Three suction heads hang from this bar at 87 mm pitch, the middle one at its centre. Hollow M5 screws hold the heads from above, and each draws air through a side hole 6 mm above the heads' top faces. A saddle 70 mm wide lies on the bar's middle; it brings vacuum down round the middle screw and has holes for two M3 screws, 26 mm either side of the centre and 6 mm off the centreline. The bar must pass the vacuum on to both outer heads and seal on top at all three screws, while the heads bring their own seals below. The load is 30 N, shared by the heads, and 400 bars are needed a year.

The bar is also the air duct. A 4.2 mm passage along 236 mm would be a drilling job 56 diameters deep, so the section is extruded in 6063 with the passage in it: 20 x 12 mm. The passage runs at mid-height, level with the screws' side holes. Its ends are tapped M5 for plugs, since 4.2 mm is that thread's drill size.

The head holes are 6.6 mm wide for 5 mm screws. The ring of space lets air flow round the middle screw to the outer heads. On top, each hole has a seat 10.2 mm wide and 1.2 mm deep for an O-ring.

The M3 threads miss the passage by 2.4 mm. An outer head's 10 N, 52 mm beyond the saddle, gives about 1 MPa. Two shallow flutes run along the top, clear of the O-ring seats.

The model, in CadQuery:

```python
"""Crossbar."""

import cadquery as cq

TAP_DRILL = {3: 2.5, 4: 3.3, 5: 4.2, 6: 5, 8: 6.8, 10: 8.5, 12: 10.2, 32: 30.5}
CLEAR = {3: 3.4, 4: 4.5, 5: 5.5, 6: 6.6, 8: 9, 12: 13.5}
GROOVE_H = 1.2
LEAD_IN = 0.5
SEAL_SEAT_D = 10.2
PLUG_THREAD = 6.5
CROSSBAR_L = 236
CROSSBAR_W = 20
CROSSBAR_T = 12
CROSSBAR_SCREWS = [(-26, 6), (26, 6)]
FLUTE_Y, FLUTE_W, FLUTE_DEPTH = 7.5, 2, 0.8  # along the crossbar's top
HEADS = [(x, 0) for x in (-87, 0, 87)]

top = cq.Workplane("XY", origin=(0, 0, CROSSBAR_T))
right_end = cq.Workplane("YZ", origin=(CROSSBAR_L / 2, 0, CROSSBAR_T / 2))
left_end = cq.Workplane("ZY", origin=(-CROSSBAR_L / 2, 0, CROSSBAR_T / 2))

flutes = (
    cq.Workplane("YZ")
    .pushPoints([(-FLUTE_Y, CROSSBAR_T), (FLUTE_Y, CROSSBAR_T)])
    .rect(FLUTE_W, 2 * FLUTE_DEPTH)
    .extrude(CROSSBAR_L / 2, both=True)
    .edges("|X")
    .fillet(LEAD_IN)
)

bar = (
    cq.Workplane("XY")
    .box(CROSSBAR_L, CROSSBAR_W, CROSSBAR_T, centered=(True, True, False))
    .edges("|X")
    .fillet(LEAD_IN)
    .cut(flutes)
    .copyWorkplane(top)
    .pushPoints(HEADS)
    .cboreHole(CLEAR[6], SEAL_SEAT_D, GROOVE_H)
    .copyWorkplane(top)
    .pushPoints(CROSSBAR_SCREWS)
    .hole(3)
    .copyWorkplane(right_end)
    .pushPoints([(0, 0)])
    .hole(TAP_DRILL[5])
)
for end in (left_end, right_end):
    bar = bar.copyWorkplane(end).pushPoints([(0, 0)]).hole(5, PLUG_THREAD)

result = bar
```
